This block joins a hub-motor wheel to its vertical slide in a 55 kg indoor robot.

Datum: wheel axis, at the rods' plane; x outward, y rearward, z up.
- Two upright 12 mm rods at y ±45, with flanged ball bushings: body 21 across, 51 long below the flange; two M4 screws each, 32 apart along y. Springs press on the flanges. The rods' spacing may be off by a few tenths.
- Axle: 16 mm, flats 13 apart facing up and down, from x −12 to 15. The wheel must come out downward; a separate plate with four M5 screws at (±8, ±13.5) closes the grip.
- Anti-roll bar: 10 mm bush along x at y −22, z 18.
- Loads: 270 N up at x 44; 9 N m about the axle.
- Travel ±15 mm, ended by rubber stops: rings round the rods, with their tops at z −30, and a buffer above the axle, with its foot at z 51. Room, travel included: x −21 to 16, z −30 to 51.
- 2,000 a year.

Three kinds of bore must sit true to each other, and 2,000 a year don't pay for a casting die that would need the same machining afterwards. So the block is milled from 6061 flat bar, 30 × 136 × 51 mm.

The wheel's load tilts the block with 270 N × 44 mm = 12 N m. The 51 mm height supports the front bushing over its full body. The rear one has 0.25 mm of air round it, so its 27 mm wide flange and two M4 screws keep it square: even the whole moment would pull the pair with only 12 N m / 13.5 mm = 0.9 kN, and each screw clamps with over 2 kN. The 30 mm width leaves 4.5 mm of wall beside a 21 mm seat.

Two fixed seats would fight any error in the rods' spacing. The front one is reamed to 21 mm and locates the block; the rear one is 21.5 mm, and its bushing is screwed tight where the rod puts it.

A slot 16.1 mm wide, open below, takes the axle and bears on its upper flat. The land for the closing plate lies 0.3 mm above the lower flat, so the plate grips the axle before it meets the block. The anti-roll bar's eye is reamed to 10 mm.

The model, in CadQuery:

```python
"""Wheel carrier. Runs on two ball bushings, grips the axle's flats and takes one end of the roll bar; the origin is on the axle."""

import cadquery as cq

SIDES = (1, -1)


def four(x, y):
    return [(i * x, j * y) for j in (-1, 1) for i in SIDES]


PITCH = {3: 0.5, 4: 0.7, 5: 0.8, 6: 1, 7: 0.75, 8: 1, 10: 1.5, 22: 1}
WHEEL_D = 140
AXLE_Z, AXLE_D, AXLE_FLATS = WHEEL_D / 2, 16, 13
ROD_Y = 45
LEAD_IN = 0.4
CARRIER_W, CARRIER_L, CARRIER_LOW, CARRIER_HIGH = 30, 136, -15, 36  # heights from the axle
CLAMP_L = 40
CLAMP_GAP = 0.3
CLAMP_SCREWS = four(8, 13.5)
CARRIER_THREAD = 13
BUSH_D = 21
BUSH_HOLES = [(0, -16), (0, 16)]
BUSH_THREAD = 10
BUSH_SEATS = (BUSH_D, BUSH_D + 0.5)  # the front bushing locates the carrier; the rear one floats, and is screwed tight where its rod puts it
ROLL_Y = -72
ROLL_Z = 88
ROLL_ARM = 50
ROLL_BUSH_D = 10


def box(x0, x1, y0, y1, z0, z1):
    return cq.Workplane("XY", origin=(x0, y0, z0)).box(x1 - x0, y1 - y0, z1 - z0, centered=False)


def tapped_holes(points, z, way, d, depth):
    """Blind threads, drilled three pitches deeper; way is 1 for up and -1 for down."""
    return (
        cq.Workplane("XY", origin=(0, 0, z))
        .pushPoints(points)
        .circle(d / 2)
        .extrude(way * depth)
        .pushPoints(points)
        .circle((d - PITCH[d]) / 2)
        .extrude(way * (depth + 3 * PITCH[d]))
    )


def spread(centres, pattern):
    return [(x + u, y + v) for x, y in centres for u, v in pattern]


BUSHES = [(0, -ROD_Y), (0, ROD_Y)]
ROLL_EYE = (ROLL_Y + ROLL_ARM, ROLL_Z - AXLE_Z)

flat = AXLE_FLATS / 2
height = CARRIER_HIGH - CARRIER_LOW

part = (
    cq.Workplane("XY", origin=(0, 0, CARRIER_LOW))
    .box(CARRIER_W, CARRIER_L, height, centered=(True, True, False))
    .edges("|Z")
    .fillet(6)
)
for at, d in zip(BUSHES, BUSH_SEATS):
    part = part.cut(cq.Workplane("XY", origin=(0, 0, CARRIER_LOW)).moveTo(*at).circle(d / 2).extrude(height))
part = part.cut(cq.Workplane("YZ").moveTo(*ROLL_EYE).circle(ROLL_BUSH_D / 2).extrude(CARRIER_W / 2, both=True))
part = part.edges("%CIRCLE").filter(lambda e: e.IsClosed()).chamfer(LEAD_IN)

part = (
    part
    .cut(box(-CARRIER_W, CARRIER_W, -CLAMP_L / 2 - 1, CLAMP_L / 2 + 1, CARRIER_LOW, CLAMP_GAP - flat))
    .cut(box(-CARRIER_W, CARRIER_W, -AXLE_D / 2 - 0.05, AXLE_D / 2 + 0.05, CARRIER_LOW, flat))
    .cut(tapped_holes(CLAMP_SCREWS, CLAMP_GAP - flat, 1, 5, CARRIER_THREAD))
    .cut(tapped_holes(spread(BUSHES, BUSH_HOLES), CARRIER_HIGH, -1, 4, BUSH_THREAD))
)

result = part
```
